The spindle motor has four poles and gives 3.6 Nm up to 24,000 rpm, at 800 Hz; its peak is 7.2 Nm. Please design the iron core that carries its winding.

The core sits in an aluminium tube bored to 100.00 mm, with its front end on a step where the bore narrows to 98 mm. All positions count rearward from that step. An M5 set screw comes in radially from the top at 102 mm, its tip 48.5 mm from the axis, as a safeguard against turning. The rotor is 61.2 mm across, its iron runs from 0 to 120 mm, and the air gap is to be 0.4 mm.

The winding has 24 coil sides, each of 8 turns of seven 0.8 mm wires, fed in from the bore. The tube should run about 45 K above a 35 °C workshop, which is still to be tested. We build 1,500 motors a year.

Eddy losses rise with the square of sheet thickness and of frequency. At 800 Hz I therefore stamp the core from 0.2 mm NO20 sheet. The sheets are bonded into a 120 mm stack, as long as the rotor's iron, and the outside is ground.

- **Bore:** 62 mm, for the 0.4 mm gap.
- **Slots:** 24, each about 67 mm². The copper takes 8 × 7 × 0.5 = 28 mm², which leaves room for enamel and liners. The 2 mm mouths pass the 0.8 mm wire.
- **Teeth and back iron:** the teeth are 3.6 mm wide with parallel sides. Six of them feed a pole: 6 × 3.6 × 2/π = 13.8 mm of iron, half of it going each way. The 6.9 mm behind the slots matches that.
- **Fit:** 100.1 mm outside. At 80 °C, 60 K above the 20 °C at which it is measured, the aluminium outgrows the steel by 100 × 0.000011 × 60 = 0.07 mm, so a third of the shrink fit remains.
- **Keyway:** 5.2 mm wide for the screw, and placed behind a tooth, where the iron is deepest.

The part in build123d (millimetres):

```python
"""Stator core."""

from math import radians, tan
from build123d import *

BODY_BORE = 100
CORE_L = 120
STATOR_BORE = 62
STATOR_SHRINK = 0.1
SLOTS = 24
TOOTH_W = 3.6
SLOT_IN = 32.5
SLOT_OUT = 43
SLOT_MOUTH = 2
KEYWAY_W = 5.2
KEYWAY_R = 48.5
CUT = Mode.SUBTRACT


def stator_slots():
    inner, outer = (r * tan(radians(180 / SLOTS)) - TOOTH_W / 2 for r in (SLOT_IN, SLOT_OUT))
    with BuildSketch() as slots, PolarLocations(0, SLOTS, 180 / SLOTS):
        Polygon((SLOT_IN, -inner), (SLOT_OUT, -outer), (SLOT_OUT, outer), (SLOT_IN, inner), align=None)
    return slots.sketch


stock = 0

with BuildPart() as core:
    with BuildSketch():
        Circle((BODY_BORE + STATOR_SHRINK) / 2 + stock)
        Circle(STATOR_BORE / 2, mode=CUT)
        add(stator_slots(), mode=CUT)
        with PolarLocations(SLOT_IN, SLOTS, 180 / SLOTS):
            Rectangle(2 * SLOT_MOUTH, SLOT_MOUTH, mode=CUT)
        with Locations((0, KEYWAY_R)):
            Rectangle(KEYWAY_W, KEYWAY_W, align=(Align.CENTER, Align.MIN), mode=CUT)
    extrude(amount=CORE_L)

result = core.part
```
